Light window for the corner of a vehicle's end cover; 800 a year, for left and right corners.

- The cover is 4 mm sheet with a 61 mm inside corner radius. The window is glued to its inner face.
- The opening is 15 mm high. It starts 88 mm from the vehicle's centre line on the front, runs round the corner and ends on the flank 70 mm behind the front's inner face. The flank's inner face is 371 mm from the centre line.
- The neighbouring window ends 78 mm from the centre line.
- LED boards stand 10 mm behind the cover's inner face. The single LEDs should not show as dots.
- Rubber buffers end 26 mm below the opening's middle, and a scanner's view begins 38 mm above it.

Opal acrylic spreads the light of separate LEDs, and a heated strip of it bends readily. I cut the strip by laser and bend it hot over a form to 61 mm outside radius, so that it lies against the cover all the way round.

It is 3 mm thick, which leaves about 7 mm to the boards. The strip laps the opening by 6 mm above and below, making it 27 mm high, and by at least 6 mm at its ends. That lap is the glue land. On the front it starts 82 mm from the centre line, 4 mm clear of its neighbour.

The ends are cut square although the opening's are slanted. The piece is therefore the same above and below its middle, and turned over it fits the other corner.

The part in FreeCAD (millimetres):

```python
"""Corner diffuser. The origin is where the inner faces of the cover's front and flank would meet in a sharp corner, at the
opening's middle height; -x points to the vehicle's centre line, 371 mm away, and +y back along the flank."""

import math
import FreeCAD as App
import Part
from FreeCAD import Vector

LENGTH = 1300
WIDTH = 750
CORNER_R = 65
SKIN = 4
SCAN_LOW = 132
NOTCH_HALF = 86
SLANT = 0.45
STRIP_LOW, STRIP_HIGH, STRIP_WEB, STRIP_END = 86, 101, 23, 576
DIFFUSER, DIFFUSER_LAP = 3, 6
SIDE_OUT = WIDTH / 2 - SKIN


def angle_section(heel, legs, thick, bend):
    """Sheet folded square: its outer corner, and both legs with their signs."""
    a, b = legs
    outer = bend + thick

    def point(x, y):
        return heel + Vector(math.copysign(x, a), math.copysign(y, b), 0)

    outer_mid = outer * (1 - math.sqrt(0.5))
    inner_mid = outer - bend * math.sqrt(0.5)
    edges = [
        Part.LineSegment(point(abs(a), 0), point(outer, 0)),
        Part.Arc(point(outer, 0), point(outer_mid, outer_mid), point(0, outer)),
        Part.LineSegment(point(0, outer), point(0, abs(b))),
        Part.LineSegment(point(0, abs(b)), point(thick, abs(b))),
        Part.LineSegment(point(thick, abs(b)), point(thick, outer)),
        Part.Arc(point(thick, outer), point(inner_mid, inner_mid), point(outer, thick)),
        Part.LineSegment(point(outer, thick), point(abs(a), thick)),
        Part.LineSegment(point(abs(a), thick), point(abs(a), 0)),
    ]
    return Part.Face(Part.Wire([edge.toShape() for edge in edges]))


def slant_x(z):
    return NOTCH_HALF - SLANT * (SCAN_LOW - z)


inside, start = CORNER_R - SKIN, slant_x(STRIP_LOW) + STRIP_WEB - DIFFUSER_LAP
legs = (start - SIDE_OUT, LENGTH / 2 - SKIN - STRIP_END + DIFFUSER_LAP)
half_height = (STRIP_HIGH - STRIP_LOW) / 2 + DIFFUSER_LAP
section = angle_section(Vector(0, 0, -half_height), legs, DIFFUSER, inside - DIFFUSER)
diffuser = section.extrude(Vector(0, 0, 2 * half_height))

result = diffuser
Part.show(result)
```
